A toy's battery door that opens only with a tool, and keeps its screw when open. Heights are from the floor, depths from the body's flat back surface.

The recess is 1.6 mm deep, 39.8 wide and runs from height 29.6 to 47.4. A tongue, 9.4 wide, continues down to 21.6. Behind the recess the cell bay opens, 37.4 wide and from height 31.5 to 45.5, less one upper corner more than 16 mm from the middle. Above the top edge a notch goes under the wall: 10.4 wide, up to height 49.1, at depths from 1.6 to 3.7. At its lower end it opens into the bay.

A threaded M2.5 insert sits at height 25.3. The screw has a 5 mm head and a 1.9 mm waist, on which a 4.5 mm washer behind the door holds it.

The cell tray's end, 36 wide and at heights from 32 to 44, less the same corner, must be held at depth 3.3, against about 4 N from its contacts. Its pull tab, 2.4 wide, at heights from 32 to 39 in the middle, stands 2 mm out of the surface.

Outward, a roller lower down reaches 9.3 mm, so stay within that. 200,000 a year.

The notch suggests a hook at the top and the screw at the bottom. The tab is 10 mm wide, enters 1.4 mm behind the wall and is 1.3 mm thick. The door swings in on it, and one screw then closes it.

The plate fills the recess: 1.6 mm thick, with 0.2 mm of play all round. The screw's hole is 2.7 mm, so the M2.5 thread passes and the washer on the waist can't.

The tray's pull tab stands out beyond the plate, so a hollow ridge covers it. Inside it is 4.6 mm wide and reaches 2.6 mm past the surface; its wall of 1.3 mm brings it to 3.9, well inside the roller.

Two ribs, 11 mm either side of the middle, reach 1.7 mm in and push the tray home evenly. Six shallow grooves give the thumb a grip and leave 1.2 mm of wall.

It is moulded in ABS, with all features along the mould's pull except the tab, at which the parting steps down.

CAD program (CadQuery, mm):

```python
"""Battery door. It hooks in by its tab; a washer on the screw's waist keeps the screw in it.

z is the height from the floor. The body's back surface lies at y = 57.5, and depths run from it toward -y.
The carrier is the cell tray.
"""

import cadquery as cq

DRAFT = 0.6  # of the ribs, in degrees
SIDES = (1, -1)
TAIL_END = 57.5
CELL_PITCH = 11
BAY_ZS = (31.5, 45.5)
DOOR_X = 19.7
DOOR_ZS = (29.8, 47.2)
DOOR_T = 1.6
TONGUE_X = 4.5
TAB_X = 5
TAB_H = 1.6
DOOR_Y = TAIL_END - DOOR_T
RIDGE_X, RIDGE_ZS, RIDGE_WALL = 2.3, (31.3, 42), 1.3  # the hollow in the door for the carrier's pull tab
DOOR_SCREW_Z = 25.3
DOOR_HOLE = 2.7
CARRIER = (36, 51.6, 12)
CARRIER_Y = 28.4
PULL_TAB = (1.6, 5.3, 7)


def outward(z=0):
    """A workplane on the door's inner face, at height z, that looks toward +y."""
    return cq.Workplane(cq.Plane(origin=(0, DOOR_Y, z), xDir=(-1, 0, 0), normal=(0, 1, 0)))


def door_outline():
    bottom, (low, high) = DOOR_SCREW_Z - 3.5, DOOR_ZS
    points = [
        (-TONGUE_X, bottom),
        (TONGUE_X, bottom),
        (TONGUE_X, low),
        (DOOR_X, low),
        (DOOR_X, high),
        (-DOOR_X, high),
        (-DOOR_X, low),
        (-TONGUE_X, low),
        (-TONGUE_X, bottom),
    ]
    return cq.Sketch().polygon(points).vertices().fillet(1.5)


def ridge(more=0):
    """The hollow that the carrier's pull tab lies in, grown by more."""
    end = CARRIER_Y + CARRIER[1] / 2 + PULL_TAB[1] + 0.6 + more

    def outline(grown):
        height = RIDGE_ZS[1] - RIDGE_ZS[0] + 2 * grown
        return cq.Sketch().rect(2 * (RIDGE_X + grown), height).vertices().fillet(1 + grown)

    return (
        outward(sum(RIDGE_ZS) / 2)
        .placeSketch(outline(more), outline(more - 0.15).moved(cq.Location((0, 0, end - DOOR_Y))))
        .loft(ruled=True)
    )


top = DOOR_ZS[1]
door = outward().placeSketch(door_outline()).extrude(DOOR_T, taper=2).union(ridge(RIDGE_WALL))
door = door.faces(">Y").edges().fillet(1)

tab_root = cq.Workplane(origin=(0, DOOR_Y - 1.4, top - 1.6)).box(2 * TAB_X, 1.4, 1.6, centered=(True, False, False))
tab = cq.Workplane(origin=(0, DOOR_Y - 1.4, top)).box(2 * TAB_X, 1.3, TAB_H, centered=(True, False, False))
door = door.union(tab_root).union(tab)

# ribs that push the carrier home
ribs = (
    cq.Workplane("XZ", origin=(0, DOOR_Y, sum(BAY_ZS) / 2))
    .pushPoints([(s * CELL_PITCH, 0) for s in SIDES])
    .rect(1.3, 8)
    .extrude(DOOR_Y - (CARRIER_Y + CARRIER[1] / 2), taper=DRAFT)
)
door = door.union(ribs)

screw_hole = outward(DOOR_SCREW_Z).circle(DOOR_HOLE / 2).extrude(DOOR_T)
door = door.cut(ridge()).cut(screw_hole)

# thumb grips
grips = (
    cq.Workplane("XZ", origin=(0, TAIL_END, sum(DOOR_ZS) / 2))
    .rarray(2 * CELL_PITCH, 2.4, 2, 3)
    .slot2D(10, 1.2)
    .extrude(0.4)
)
door = door.cut(grips)

result = door
```
